Cold R134a vapour leaves a plate evaporator at its top and goes to a tee further forward. The pipe between them also carries the sensing bulb by which the expansion valve measures the vapour's temperature. 300 are needed a year.

Places in mm; x from the cabinet's middle, y from its front, z from the floor.

- Evaporator outlet: socket opens to the right at y = 484.5, z = 492; bottom at x = 56.8.
- Tee: socket opens backward at x = 118, z = 492; bottom at y = 347.
- Both have a bore of 15.98 and are 8 deep.
- Bulb: 10 in diameter, 56 long. It lies on top of a straight, level stretch, and needs 78 of length with its insulation.
- Above: a shelf, underside at z = 530.
- Flow: 21 g/s at about 18 kg/m³. The vapour carries oil, which must keep moving.
- Pressure: up to 10 bar, at standstill.

The bulb wants straight, level pipe, and both sockets are at the same height, so a single square bend is enough. I put it close to the evaporator, with a radius of 32 mm. That leaves 97 mm of straight between the bend and the tee's mouth, for the 78 mm that the bulb needs. On top of the pipe the bulb reaches z = 510, 20 mm under the shelf. There it feels the vapour and not the oil, which runs along the bottom.

The tube is soft copper, 15.88 x 1 mm, to suit the sockets. Its bore of 13.88 mm has 151 mm², so the vapour moves at 0.021 / (18 × 0.000151) = 7.7 m/s and takes the oil along.

At 10 bar the wall sees 1.0 × 15.88 / (2 × 1) = 8 MPa, and about 10 MPa on the outside of the bend, where it is thinner. The finished pipe takes about 185 mm of tube. Its radius is only twice its diameter, at which it would flatten or kink if bent by hand. The usual hand bender for this size makes a radius of about 57 mm, which would leave only 72 mm for the bulb. So the pipe is bent over a mandrel on a draw bender, from a longer piece that the clamp can grip; its short leg is then trimmed to 29 mm, and the pipe is torch brazed.

The part in build123d (millimetres):

```python
"""Suction pipe."""

import math
from collections import namedtuple
from build123d import *

X = Vector(1, 0, 0)
Y = Vector(0, 1, 0)
CUT = Mode.SUBTRACT
SIDES = (-1, 1)
COMPRESSOR_Y = 335
COMPRESSOR_FEET = (122, 203)
RAIL_Y = [COMPRESSOR_Y + side * COMPRESSOR_FEET[1] / 2 for side in SIDES]
Tube = namedtuple("Tube", "d wall radius")
TUBE_58 = Tube(15.88, 1, 32)
TEE_STOP = 7
PLATE_PORTS = (48, 250)
EVAPORATOR_AT = Vector(6, RAIL_Y[1] + PLATE_PORTS[0] / 2, 367)
PLATE_SHEET = 0.4
CHANNEL = 2
PLATES = 17
COVER_SHEET = 3
PLATE_PITCH = CHANNEL + PLATE_SHEET
PACK = 2 * COVER_SHEET + PLATES * PLATE_PITCH
STUB_STOP = 4


def frame(at, axis, across=None):
    """A place whose z points along axis, and its x along across."""
    return Plane(origin=at, x_dir=across, z_dir=axis).location


EVAPORATOR = frame(EVAPORATOR_AT, X, Y)
GAS_STUBS = [EVAPORATOR * Pos(PLATE_PORTS[0] / 2, side * PLATE_PORTS[1] / 2, PACK) for side in SIDES]
EVAPORATOR_IN, EVAPORATOR_OUT = [stub.position + X * STUB_STOP for stub in GAS_STUBS]


def run(start, *moves):
    """The corners of a pipe: each move names the coordinates that change."""
    points = [Vector(start)]
    for move in moves:
        points.append(Vector(*(move.get(name, value) for name, value in zip("xyz", points[-1]))))
    return points


SUCTION_TEE = Vector(118, 340, EVAPORATOR_OUT.Z)
SUCTION_PIPE = run(EVAPORATOR_OUT, dict(x=SUCTION_TEE.X), dict(y=SUCTION_TEE.Y + TEE_STOP))


def rounded(points, radii):
    """The lines and arcs through points, with a radius for each corner between the ends."""
    points, edges = [Vector(p) for p in points], []
    last = points[0]
    for before, corner, after, radius in zip(points, points[1:], points[2:], radii):
        inward, onward = (corner - before).normalized(), (after - corner).normalized()
        half_turn = math.radians(inward.get_angle(onward)) / 2
        start, end = corner - inward * radius * math.tan(half_turn), corner + onward * radius * math.tan(half_turn)
        if (start - last).length > 1e-6:
            edges.append(Edge.make_line(last, start))
        if radius:
            edges.append(Edge.make_three_point_arc(start, corner + (onward - inward).normalized() * radius * (1 / math.cos(half_turn) - 1), end))
        last = end
    return [*edges, Edge.make_line(last, points[-1])]


def swept(points, d, radii, inside=0, mode=Mode.ADD):
    """A rod or tube round the corners in points."""
    with BuildSketch(Plane(points[0], z_dir=Vector(points[1]) - Vector(points[0]))) as section:
        Circle(d / 2)
        if inside:
            Circle(inside / 2, mode=CUT)
    sweep(section.sketch, Wire(rounded(points, radii)), mode=mode)


def bent_tube(points, tube, radii=None):
    """A tube that starts at the origin."""
    swept([p - points[0] for p in points], tube.d, radii or [tube.radius] * len(points), tube.d - 2 * tube.wall)


points = SUCTION_PIPE
tube = TUBE_58

with BuildPart() as part:
    bent_tube(points, tube)

result = part.part
```
